This flat plate ties together a 36 g indoor quadcopter; 300 are needed a year. From its centre, the four rotor axes stand at (±23.33, ±23.33) mm, and air must pass within 15.7 mm of each, except at the duct lugs. Each duct rests on top and is screwed from below at (±11.88, ±13.20), (±25.99, ±8.27) and (±8.70, ±27.81); the first also carry the cell underneath.

Three posts stand at (0, -18) and (±18, 0), and the board stack's soft carriers are screwed at (±15.3, ±5.2). The stack's lower board, 22 × 22 mm with an 11.4 mm wide tail reaching y = 14.4, drops in level with the plate. All screws are M1; the 3 mm ones need 2 mm of thread beyond the plate. Each rotor lifts 0.2 N, and a wall knock puts 10 N sideways on one duct. The shop cannot cut carbon fibre.

The 3 mm screws must keep 2 mm of thread, so the plate is 1 mm thick. At that thickness stiffness has to come from the material. Aluminium 7075 has about 72 GPa; glass-epoxy, at about 22, would need 1.5 mm for the same bending stiffness and save no weight.

The middle is opened to 32 × 37.5 mm for the board, with small pads left standing for the carriers and the front post. That leaves side rails 4.5 mm wide, which also take the two side posts. At each corner a crescent up to 2.6 mm wide follows the duct and ends in round tips of 1.5 mm radius under the outer lugs, so little metal stands in the air stream.

All 19 holes are 1.2 mm, clear of the M1 thread. The plate is routed from sheet in one setting. Its tightest inside corners are 0.8 mm in radius, which a 1.5 mm cutter can follow.

The part in CadQuery (millimetres):

```python
"""Main plate."""

import math
import cadquery as cq

wheelbase = 66
rotor_xy = wheelbase / 2 * math.cos(math.radians(45))
duct_turn = 3.5  # each duct's inboard spoke, off the diagonal
rotors = {"front left": (1, -1, -1, 112, -40), "front right": (-1, -1, 1, 82, -5), "rear right": (-1, 1, -1, 109, -61), "rear left": (1, 1, 1, 38, -24)}
frame_clear_d = 1.2
window_r = 15.7
lug_circle_r = 15.3
lug_angle = 58.5
plate_t = 1
plate_half_w, plate_front, plate_rear = 20.5, -20.5, 22.7
fork_r, fork_root_angle, fork_tip_r, fork_taper = 18.3, 30, 1.5, 20
plate_fillet, tip_fillet = 1.5, 1
opening_half_w, opening_front, opening_rear, opening_fillet = 16, -18, 19.5, 0.8
standoff_at = 18
standoff_places = [(0, -standoff_at), (standoff_at, 0), (-standoff_at, 0)]
standoff_pad_r = 2.3
carrier_ear = (15.3, 5.2)
ear_pad_r = 1.5
carrier_places = [(sx * carrier_ear[0], sy * carrier_ear[1]) for sx in (1, -1) for sy in (1, -1)]


def polar(r, angle):
    return r * math.cos(math.radians(angle)), r * math.sin(math.radians(angle))


def duct_place(sx, sy):
    """The duct in that corner, its +x along the inboard spoke."""
    x, y = polar(1, 45 - duct_turn)
    return cq.Location((sx * rotor_xy, sy * rotor_xy, 0), (0, 0, 1), math.degrees(math.atan2(-sy * y, -sx * x)))


corners = [r[:2] for r in rotors.values()]
lug_places = [polar(lug_circle_r, a) for a in (0, lug_angle, -lug_angle)]
fork_holes = [[(duct_place(*c) * cq.Location((p[0], p[1], 0))).toTuple()[0][:2] for p in lug_places] for c in corners]


def on_plate_side(edge):
    """Where a fork's back meets a side of the plate."""
    at = edge.Center()
    return min(abs(abs(at.x) - plate_half_w), abs(at.y - plate_front), abs(at.y - plate_rear)) < 1e-3


def on_window(edge):
    """Where a lug meets the window round a rotor."""
    at = edge.Center()
    return abs(math.hypot(abs(at.x) - rotor_xy, abs(at.y) - rotor_xy) - window_r) < 1e-3


def plate_outline():
    tip = lug_places[1]
    way = polar(fork_tip_r, lug_angle + fork_taper)
    blend = (tip[0] + way[0], tip[1] + way[1])
    root = polar(fork_r, fork_root_angle)
    back = cq.Edge.makeTangentArc(
        cq.Vector(*blend), cq.Vector(*polar(1, lug_angle + fork_taper - 90)), cq.Vector(*root)
    )
    middle = back.positionAt(0.5)
    fork = (
        cq.Workplane("XY")
        .moveTo(*blend)
        .threePointArc((middle.x, middle.y), root)
        .lineTo(fork_r, 0)
        .lineTo(0, 0)
        .lineTo(*tip)
        .close()
        .extrude(plate_t)
        .mirror("XZ", union=True)
    )
    window = cq.Workplane("XY").circle(window_r).extrude(plate_t)
    lugs = cq.Workplane("XY").pushPoints(lug_places).circle(fork_tip_r).extrude(plate_t)

    outline = (
        cq.Workplane("XY")
        .center(0, (plate_front + plate_rear) / 2)
        .rect(2 * plate_half_w, plate_rear - plate_front)
        .extrude(plate_t)
    )
    for c in corners:
        place = duct_place(*c)
        outline = (
            outline.union(fork.val().moved(place))
            .cut(window.val().moved(place))
            .union(lugs.val().moved(place))
        )
    outline = outline.edges("|Z").filter(on_plate_side).fillet(plate_fillet)
    return outline.edges("|Z").filter(on_window).fillet(tip_fillet)


def plate_opening():
    ducts = (
        cq.Workplane("XY")
        .pushPoints([(sx * rotor_xy, sy * rotor_xy) for sx, sy in corners])
        .circle(fork_r)
        .extrude(plate_t)
    )
    standoff_pad = cq.Workplane("XY").pushPoints(standoff_places[:1]).circle(standoff_pad_r).extrude(plate_t)
    ear_pads = (
        cq.Workplane("XY")
        .pushPoints([(x, 1.5 * y) for x, y in carrier_places])
        .slot2D(carrier_ear[1] + 2 * ear_pad_r, 2 * ear_pad_r, 90)
        .extrude(plate_t)
    )
    return (
        cq.Workplane("XY")
        .center(0, (opening_front + opening_rear) / 2)
        .rect(2 * opening_half_w, opening_rear - opening_front)
        .extrude(plate_t)
        .cut(ducts)
        .cut(standoff_pad)
        .cut(ear_pads)
        # all corners but the smooth joints of the ear pads
        .edges("|Z")
        .filter(lambda e: abs(abs(e.Center().y) - carrier_ear[1]) > 1e-3)
        .fillet(opening_fillet)
    )


plate_holes = [p for holes in fork_holes for p in holes] + standoff_places + carrier_places

plate = (
    plate_outline()
    .cut(plate_opening())
    .faces(">Z")
    .workplane(origin=(0, 0, plate_t))
    .pushPoints(plate_holes)
    .hole(frame_clear_d)
)

result = plate
```
